Top trim of a pool robot, 20,000 a year, in sun and chlorine. Datum: centreline, y forward, z up. It lies on a dome of radius 1,400 peaking at z 224 over (0,30), from a lid seam at y −16 to the nose at y 198. Keep clear a handle opening, x ±85, y 142–180. Behind the seam a lid with a 2.5 mm skin carries the trim's shape on; the pump should draw little water in through the gap.

- (0,19): 55 mm pump duct ending at z 221; water leaves here, fingers stay out.
- (0,82): window 90 × 44, corners bevelled by 8, top z 224.5.
- (68,82): 26 mm button, flange stopping at z 224.6, above a 32 mm rubber seal, 1.5 thick, lying on z 220.
- (−68,82): M20 charging socket with 17 mm flats, seat z 228.7; owners screw a cap on it. The cap's 2.8 × 1.5 silicone strap ends at (−80,128) in a barb 3.4 thick.
- (±68.5,127): 12 mm vent holes in the dome, to be kept open to the outside.

Screws from below: ST 2.9 at (±56,6) from z 216 and at x −36 and 68, y 52 and 112, from z 208.5; ST 3.5 at x ±45, y 132 and 187.5, from z 193.

Sun and chlorine point to ASA, and this many openings and bosses to injection moulding. The skin is 2.5 mm thick. It forms a raised band with flanks leaning 38 degrees, which leave the mould freely, and swells into a round ear at the socket and at the button. At the seam a ledge runs on under the lid to y −21, 0.4 mm below its skin, and leaves the pump little to draw in there.

The outlet is a sunk octagon with seven bars, 1.8 wide at 6.4 pitch. The 4.6 mm gaps pass water but no finger.

The socket's hole is a double D, 20.5 by 17.4, so the flats take the torque when the cap is screwed on. Around the button a ring reaches down to z 221.2. It squeezes the rubber seal from 1.5 to 1.2 mm against the face below, and the button's flange stops under the pad at z 224.6.

The strap gets a slot of 6.4 × 1.8. It is longer than the strap is wide, so that the soft barb can spread as it is pushed through. Two slots of 9 × 2.2 serve each vent hole. All screws enter blind bosses from below, so none shows on top.

The part in build123d (millimetres):

```python
"""Fascia."""

from functools import cache
from math import cos, pi, radians, sin, sqrt, tan
from build123d import *

DRAFT = 0.6
RIB_ROUND = 1
SIDES = (1, -1)
PILOT_S = 2.3
BOSS_S = 6.2
PILOT_M = 2.8
BOSS_M = 7.2


def polar(radius, angle, about=(0, 0)):
    return about[0] + radius * cos(radians(angle)), about[1] + radius * sin(radians(angle))


THIN = 2.5
CROWN_R, CROWN_Y, CROWN_Z, SHOULDER_Z = 1400, 30, 229, 224
SHELL_BASE, SHELL_LEAN, SHELL_REAR, SHELL_FRONT, SHELL_HALF, NOSE_R, SHELL_CORNER = 110, 5, -198, 207, (135.3, 148.3), 740, 33
SEAM_Y = -16
SEAM_GAP = 1.8
SPINE_HALF, SPINE_SPREAD, SPINE_LEAN, EAR_R = 73.7, 0.109, 38, 28.5
HANDLE_HALF = 87.5
HANDLE_REAR = 140
HANDLE_FRONT = 182
HANDLE_CORNER = 18
GRIP_Z = 193
PANEL_Y, KNOB_X, WINDOW, WINDOW_CORNER, BUTTON_D = 82, 68, (90, 44), 8, 26
PUMP_Y, GRILLE_AF, GRILLE_Z, BAR_PITCH, BAR_W = 19, 52, 224.3, 6.4, 1.8
VENT = (9, 2.2)
FASCIA_VENTS = [(68.5, 124.5), (68.5, 133.5)]
TETHER_TURN = 15
TETHER_REACH = 47.5
TETHER_T = 1.5
TETHER_SLOT = (6.4, TETHER_T + 0.3)
SOCKET_FLATS = 17  # on the charging socket's M20 shank; they take the cap's torque
LEDGE_Y = -21
LEDGE_GAP = 0.4
POD_TOP = 220
POD_BOTTOM = 206
WINDOW_Z = 224.5
POD_EARS = [(x, PANEL_Y + y) for x in (-36, KNOB_X) for y in (-30, 30)]
PAD_TOP = 228.7
PAD_UNDER = 224.6
GRIP_SCREWS = [(s * x, y) for s in SIDES for x, y in ((45, 187.5), (45, 132))]
CUPS, CUP_Z = [(s * 56, 6) for s in SIDES], 216


def slope(angle):
    return tan(radians(angle))


def poly(points, r=0):
    """A polygon; r rounds all corners, or a third number in a point rounds that one."""
    face = Face(Wire.make_polygon([(*p[:2], 0) for p in points]))
    for p in points:
        if radius := (p[2] if len(p) > 2 else r):
            face = face.fillet_2d(radius, [face.vertices().sort_by_distance((*p[:2], 0))[0]])
    return face


def rect(x0, x1, y0, y1, r=0):
    x0, x1, y0, y1 = min(x0, x1), max(x0, x1), min(y0, y1), max(y0, y1)
    return poly([(x0, y0), (x1, y0), (x1, y1), (x0, y1)], r)


def pad(w, l, r=0, at=(0, 0)):
    return rect(at[0] - w / 2, at[0] + w / 2, at[1] - l / 2, at[1] + l / 2, r)


def regular(sides, flats, at=(0, 0), turn=0):
    return poly([polar(flats / 2 / cos(pi / sides), turn + 360 * (k + 0.5) / sides, at) for k in range(sides)])


def block(face, z0, z1, draft=DRAFT, on=Plane.XY):
    """The outline at its full size on level z0, drawn to level z1 and narrowing by the draft."""
    face = face if face.normal_at().Z > 0 else -face
    way = (0, 0, abs(z1 - z0))
    solid = Solid.extrude_taper(face, way, draft) if draft else Solid.extrude(face, way)
    return on.location * Pos(0, 0, z0) * (solid if z1 > z0 else solid.mirror(Plane.XY))


def peg(d, z0, z1, at=(0, 0), draft=DRAFT, on=Plane.XY):
    """A round boss or hole of diameter d on level z0, narrowing by the draft to level z1."""
    h = abs(z1 - z0)
    base = Plane(on.from_local_coords((*at, z0)), on.x_dir, on.z_dir * (1 if z1 > z0 else -1))
    return Solid.make_cone(d / 2, d / 2 - h * slope(draft), h, base) if draft else Solid.make_cylinder(d / 2, h, base)


def turned(profile, at=(0, 0), on=Plane.XY):
    """A solid of revolution from (radius, level) points."""
    return on.location * Pos(*at) * Solid.revolve(Plane.XZ.location * poly(profile), 360, Axis.Z)


def seat(d, z0, z1, at=(0, 0), on=Plane.XY, draft=0, lead=0.5):
    """A bore from its mouth at z0 to z1, with a lead-in chamfer."""
    way = 1 if z1 > z0 else -1
    return turned([(0, z0), (d / 2 + lead, z0), (d / 2, z0 + way * lead), (d / 2 - abs(z1 - z0) * slope(draft), z1), (0, z1)], at, on)


def pilot(d, z0, z1, at=(0, 0), on=Plane.XY):
    """A cored hole that has diameter d a little way in."""
    return seat(d + 0.1, z0, z1, at, on, DRAFT)


def cut(*solids):
    add(list(solids), mode=Mode.SUBTRACT)


def keep(solid):
    add(solid, mode=Mode.INTERSECT)


def both(*solids):
    """The solids and their mirror images across the middle plane."""
    return [*solids, *(s.mirror(Plane.YZ) for s in solids)]


ACROSS = Plane.YZ  # outlines in (y, z), levels in x


def crown_z(y):
    return CROWN_Z - CROWN_R + sqrt(CROWN_R**2 - (y - CROWN_Y) ** 2)


def under_arc(radius, y, top, inset):
    """All that lies under an arc along the robot, moved in by inset."""
    ends = [(at, top - radius + sqrt((radius - inset) ** 2 - (at - y) ** 2)) for at in (-350, 0, 330)]
    arc = Edge.make_three_point_arc(*ends)
    rest = Wire.make_polygon([ends[2], (330, -60), (-350, -60), ends[0]], close=False)
    return block(Face(Wire([arc, *rest.edges()])), -260, 260, 0, ACROSS)


@cache
def under_shoulder(inset=0):
    """All that lies under the spherical top of the shell, moved in by inset."""
    lying = Plane((0, CROWN_Y, SHOULDER_Z - CROWN_R), (0, 0, -1), (1, 0, 0))
    return block(rect(-260, 260, -320, 320), 40, 300, 0) & Solid.make_sphere(CROWN_R - inset, lying)


def bowed(rear, halves, front, radius, corner):
    """A plan with a straight rear edge, straight sides and a bowed front."""
    nose = front - radius + sqrt(radius**2 - halves[1] ** 2)
    sides = Wire.make_polygon([(-halves[1], nose), (-halves[0], rear), (halves[0], rear), (halves[1], nose)], close=False)
    face = Face(Wire([*sides.edges(), Edge.make_three_point_arc((halves[1], nose), (0, front), (-halves[1], nose))]))
    return face.fillet_2d(corner, face.vertices())


@cache
def shell_wall(inset=0):
    plan = bowed(SHELL_REAR + inset, [h - inset for h in SHELL_HALF], SHELL_FRONT - inset, NOSE_R - inset, SHELL_CORNER - inset)
    return block(plan, SHELL_BASE, CROWN_Z + 6, SHELL_LEAN)


def handle_hole(grow, z0, z1, draft):
    """The handle's opening, grown by grow on level z0 and narrowing to level z1."""
    rims = []
    for z, g in ((z0, grow), (z1, grow - abs(z1 - z0) * slope(draft))):
        rims.append(Pos(0, 0, z) * bowed(HANDLE_REAR - g, [HANDLE_HALF + g] * 2, HANDLE_FRONT + g, NOSE_R + g, HANDLE_CORNER + g).outer_wire())
    return Solid.make_loft(rims, ruled=True)


@cache
def spine(inset=0):
    """The raised, tapering band along the top, with an ear at the cap and at the button."""
    lean, back = slope(SPINE_LEAN), inset / cos(radians(SPINE_LEAN))
    sections = []
    for y in range(-210, 211, 60):
        half, top = SPINE_HALF + SPINE_SPREAD * y - back, crown_z(y)
        corners = [(s * (half - h * lean), y, top + h) for s, h in ((-1, -15), (1, -15), (1, 2), (-1, 2))]
        sections.append(Wire.make_polygon(corners))
    tilted = Plane((KNOB_X, PANEL_Y, crown_z(PANEL_Y)), (1, 0, 0), (0, PANEL_Y - CROWN_Y, CROWN_R))
    ear = peg(2 * (EAR_R - back + 14 * lean), -14, 1.5, draft=SPINE_LEAN, on=tilted.rotated((0, 0, 180)))
    crowned = []
    for solid in (Solid.make_loft(sections), ear):
        with BuildPart() as part:
            add(solid)
            keep(under_arc(CROWN_R, CROWN_Y, CROWN_Z, inset))
            if not inset:
                fillet([e for e in edges_at(part.part, lambda x, y: crown_z(y)) if abs((e @ 0.5).X) > 10], 2.5)
        crowned.append(part.part)
    with BuildPart() as band:
        add([crowned[0], *both(crowned[1])])
    return band.part


def edges_at(part, height, within=0.01):
    return [e for e in part.edges() if all(abs((e @ t).Z - height((e @ t).X, (e @ t).Y)) < within for t in (0, 0.5, 1))]


def round_corners(piece, radius, where=lambda p: True):
    """Rounds the sharp inside corners whose middles lie at such places."""
    sides = {}
    for face in piece.faces():
        for edge in face.edges():
            if where(edge @ 0.5):
                sides.setdefault(edge, []).append((face.normal_at(edge @ 0.5), edge % 0.5))
    fillet([edge for edge, s in sides.items() if len(s) == 2 and s[0][0].cross(s[1][0]).dot(s[0][1]) < -0.5], radius)


def slot(at):
    return pad(*VENT, VENT[1] / 2 - 0.1, at)


@cache
def fascia_body(inset=0):
    with BuildPart() as body:
        add(spine(inset))
        keep(shell_wall(inset))
        cut(handle_hole(inset + 0.4, CROWN_Z, 205, 4))
        if not inset:
            fillet([e for e in edges_at(body.part, lambda x, y: crown_z(y)) if all(HANDLE_REAR - 1 < (e @ t).Y < HANDLE_FRONT + 1 for t in (0, 0.5, 1))], 1.8)
    return body.part


def window_plan(grow=0):
    (w, l), c = (v / 2 + grow for v in WINDOW), WINDOW_CORNER + 0.6 * grow
    return poly([(x, PANEL_Y + y) for x, y in ((w - c, -l), (w, c - l), (w, l - c), (w - c, l), (c - w, l), (-w, l - c), (-w, c - l), (c - w, -l))])


def grille_recess():
    return block(regular(8, GRILLE_AF + 7, (0, PUMP_Y)), GRILLE_Z + 5.5, GRILLE_Z, 32)


def under_crown(p):
    return abs(p.Z - crown_z(p.Y) + THIN) < 0.1


@cache
def make_fascia():
    with BuildPart() as fascia:
        add(fascia_body())
        # shallow webs close the notches where the handle's collar runs into the flanks
        webs = both(block(rect(HANDLE_HALF - 8, 110, HANDLE_REAR + 7, HANDLE_FRONT - 12), CROWN_Z, 200, 0) - under_arc(CROWN_R, CROWN_Y, CROWN_Z, THIN + 1.5))
        cut(fascia_body(THIN) - webs)
        cut(under_shoulder(), block(rect(-200, 200, -300, SEAM_Y + SEAM_GAP / 2), CROWN_Z + 1, 150, 0))
        # end wall, and a ledge under the lid's raised middle
        add(fascia_body(1) & block(rect(-100, 100, SEAM_Y + SEAM_GAP / 2, SEAM_Y + 2.5), 200, CROWN_Z, 0) - under_shoulder())
        round_corners(fascia, RIB_ROUND, under_crown)
        add(spine(THIN + LEDGE_GAP) & block(rect(-100, 100, LEDGE_Y, SEAM_Y + 2), 200, CROWN_Z, 0) - under_shoulder())
        # outlet grille: seven bars and an inner ring in a sunk octagon
        add(block(regular(8, GRILLE_AF + 9, (0, PUMP_Y)), CROWN_Z - 1.5, GRILLE_Z - 3))
        cut(grille_recess())
        with BuildSketch(Plane.XY.offset(GRILLE_Z - 4)):
            with Locations((0, PUMP_Y)):
                RegularPolygon(GRILLE_AF / 2 - 1.2, 8, major_radius=False, rotation=22.5)
                RegularPolygon(12.6, 8, major_radius=False, rotation=22.5, mode=Mode.SUBTRACT)
                RegularPolygon(12.6 - BAR_W, 8, major_radius=False, rotation=22.5)
                with GridLocations(BAR_PITCH, 0, 7, 1):
                    Rectangle(BAR_W, GRILLE_AF, mode=Mode.SUBTRACT)
        extrude(amount=5, mode=Mode.SUBTRACT)
        # window with its skirt
        add(block(window_plan(2), CROWN_Z - 2.5, WINDOW_Z - 1.5))
        cut(block(window_plan(0.2), CROWN_Z + 1, WINDOW_Z - 3, 1))
        # seats of the charging socket and the button; the ring clamps the rubber seal
        socket, button = (-KNOB_X, PANEL_Y), (KNOB_X, PANEL_Y)
        add([peg(30, PAD_TOP - 2, PAD_TOP, socket), peg(30, PAD_TOP - 2, PAD_UNDER, socket), peg(34.4, PAD_TOP - 2, POD_TOP + 1.2, button)])
        add(block(pad(1.8, 56, 0, button), PAD_TOP - 2, POD_TOP + 1.8))
        cut(peg(20.5, PAD_TOP, PAD_UNDER, socket) & block(pad(SOCKET_FLATS + 0.4, 30, 0, socket), PAD_TOP, PAD_UNDER))
        cut(peg(BUTTON_D + 0.8, CROWN_Z, PAD_UNDER, button), peg(30.2, POD_TOP, PAD_UNDER, button))
        cut(*both(*(block(slot(v), CROWN_Z, 219, 0) for v in FASCIA_VENTS)))
        cut(Location(socket, TETHER_TURN) * block(pad(*TETHER_SLOT, 0.5, (1.6, TETHER_REACH)), CROWN_Z, 219, 0))
        round_corners(fascia, 0.8, lambda p: under_crown(p) and SEAM_Y + 3 < p.Y < HANDLE_REAR - 10)
        # screw bosses
        for places, boss, hole, end in ((GRIP_SCREWS, BOSS_M, PILOT_M, GRIP_Z), (POD_EARS, BOSS_S, PILOT_S, POD_BOTTOM + THIN), (CUPS, BOSS_S, PILOT_S, CUP_Z)):
            add([peg(boss, crown_z(y) - 1.2, end, (x, y)) for x, y in places])
            cut(*(pilot(hole, end, crown_z(y) - THIN, (x, y)) for x, y in places))
    return fascia.part


result = make_fascia()
```
